When a robot vacuum parks on its dock, this seal closes the joint between the outlet in the robot's flat underside and the dock's air duct, under about 3 kPa of suction. Measured from the centre of the robot's 23 × 21 mm outlet (21 along the drive), the dock's opening is 23 mm wide and runs from 10.5 mm behind to 14.5 mm ahead; the flat land round it is 31.6 mm wide, ends 26.5 mm behind and 21.5 mm ahead, and lies 3 mm below the robot's floor. A rubber flap over the robot's outlet, 21 mm wide and hinged 9.5 mm behind its centre, shuts an 18 mm wide hole in the robot's bin and must swing down through the dock's opening when the suction starts. The robot slides on at each docking, may stand 3 mm to either side or 5 mm fore or aft, and 100,000 seals are needed a year.

The robot's parking error sets the width of the ring, and the 3 mm gap sets its thickness. I cut it from 4 mm foam sheet, so the robot's floor squeezes it by a quarter: enough to follow an uneven floor, yet soft enough for a light robot to slide over.

The hole matches the dock's 23 × 25 mm opening. The sides are 4 mm wide, so with the robot 3 mm off line there is still 1 mm of foam beyond its outlet. The ends are 6 mm wide; if the robot stops 5 mm short, 1 mm remains there too. At 31 × 37 mm outside, the ring stays on its land. Corners of 5 mm outside and 2 mm inside suit a steel-rule die. A moulded lip seal would need its own tool and would catch as the robot slides across.

The flap does not always clear the ring. With the robot 3 mm to one side, the flap's edge is 10.5 + 3 = 13.5 mm from the middle of a hole that ends at 11.5 mm, so it lands on 2 mm of foam and may not open. The flap must be cut to 16 mm wide (8 + 3 = 11 mm) and the bin's hole to 13 mm, which keeps the flap's overlap of 1.5 mm a side but costs 28% of that hole's area. With the robot 5 mm short, the flap's root lies over 4 mm of foam; whether it still bends down far enough has to be tried.

CAD program (CadQuery, mm):

```python
"""Port seal. Soft foam with a flocked face. It stays tight with the robot 3 off to one side or 5 fore and aft"""

import cadquery as cq

BUMPER_TRAVEL = 4
PORT_W = 23
PORT_L = 21
PORT_SEAL_T = 4


def dock_port():
    """The dock's opening. It reaches 4 further ahead (+y) than the robot's outlet, so that the outlet's flap still swings in when the robot has run on too far"""
    return (
        cq.Sketch()
        .push([(0, BUMPER_TRAVEL / 2)])
        .rect(PORT_W, PORT_L + BUMPER_TRAVEL)
        .reset()
        .vertices()
        .fillet(2)
    )


outer = (
    cq.Sketch()
    .push([(0, BUMPER_TRAVEL / 2)])
    .rect(PORT_W + 8, PORT_L + BUMPER_TRAVEL + 12)
    .reset()
    .vertices()
    .fillet(5)
)
inner = dock_port()
thickness = PORT_SEAL_T

ring = (
    cq.Workplane("XY")
    .placeSketch(outer)
    .extrude(thickness)
    .cut(cq.Workplane("XY").placeSketch(inner).extrude(thickness))
)

result = ring
```
